- Carries the pump box of a hoist-hung lifter on top of its main beam.
- Datum: top of the beam, middle of the box; X along the beam, Y across it.
- Below: a steel beam, 80 mm wide in Y, its long edges rounded to 8 mm, so that 64 mm of its top are flat. The tray is welded to it. Portal sleeves leave 410 mm free in X.
- Above: a box 330 mm wide in X, 290 mm deep in Y, 13 kg, on four rubber feet 20 mm across and 8 mm high, spaced 280 x 236 mm.
- The box has two M5 threads in each side, at Y ±52 and 24 mm above its underside. Its side vents start 42 mm above its underside and must stay open.
- For service the box slides out forwards, along Y.
- The lifter swings and lands with light knocks. Workshop dust.
- Needed: 200 a year.

Since the box leaves along Y, the front and back must stay open and only the two sides may rise. That makes a simple U: S235 sheet, 3 mm, laser-cut and folded twice.

The floor overhangs the beam by 105 mm at front and back. Two feet put 64 N on each overhang, 86 mm from the edge of the beam's flat: 5.5 N m, or about 11 MPa across the full width.

The inside is 330.8 mm wide, which gives the box 0.4 mm a side to slide. The sides are 18 mm high, enough to overlap the box by 7 mm and guide it. Over the middle 150 mm they rise to 46 mm as ears for the screws. The ears end 35 mm above the box's underside, below the vents.

The screw holes are 6.6 mm for M5, because the rubber feet don't set the height exactly. The ears' top corners are rounded to 4 mm.

The part in CadQuery (millimetres):

```python
"""Box tray."""

import cadquery as cq

CLEAR = {3: 3.4, 4: 4.5, 5: 5.5, 6: 6.6, 8: 9}  # ISO 273 clearance holes
BOX_W = 330
BOX_D = 290
BOX_PLAY = 0.4
TRAY_T, TRAY_R, TRAY_LIP, TRAY_EAR_H, EAR_L = 3, 3, 18, 46, 150
RUBBER_FOOT_H = 8
TRAY_IN = BOX_W + 2 * BOX_PLAY
SIDE_SCREW_YS = (-52, 52)
SIDE_SCREW_Z = 24

inside = (
    cq.Workplane("XY", origin=(0, 0, TRAY_T))
    .box(TRAY_IN, 2 * BOX_D, TRAY_EAR_H, centered=(True, True, False))
    .edges("|Y and <Z")
    .fillet(TRAY_R)
)
beside_ears = (
    cq.Workplane("YZ")
    .pushPoints([(side * (EAR_L + BOX_D) / 2, TRAY_LIP + TRAY_EAR_H / 2) for side in (-1, 1)])
    .rect(BOX_D, TRAY_EAR_H)
    .extrude(BOX_W, both=True)
)
screw_holes = (
    cq.Workplane("YZ")
    .pushPoints([(y, TRAY_T + RUBBER_FOOT_H + SIDE_SCREW_Z) for y in SIDE_SCREW_YS])
    .circle(CLEAR[6] / 2)
    .extrude(BOX_W, both=True)
)

tray = (
    cq.Workplane("XY")
    .box(TRAY_IN + 2 * TRAY_T, BOX_D, TRAY_EAR_H, centered=(True, True, False))
    .edges("|Y and <Z")
    .fillet(TRAY_R + TRAY_T)
    .cut(inside)
    .cut(beside_ears)
    .cut(screw_holes)
    .edges("|X and >Z")
    .fillet(4)
)

result = tray
```
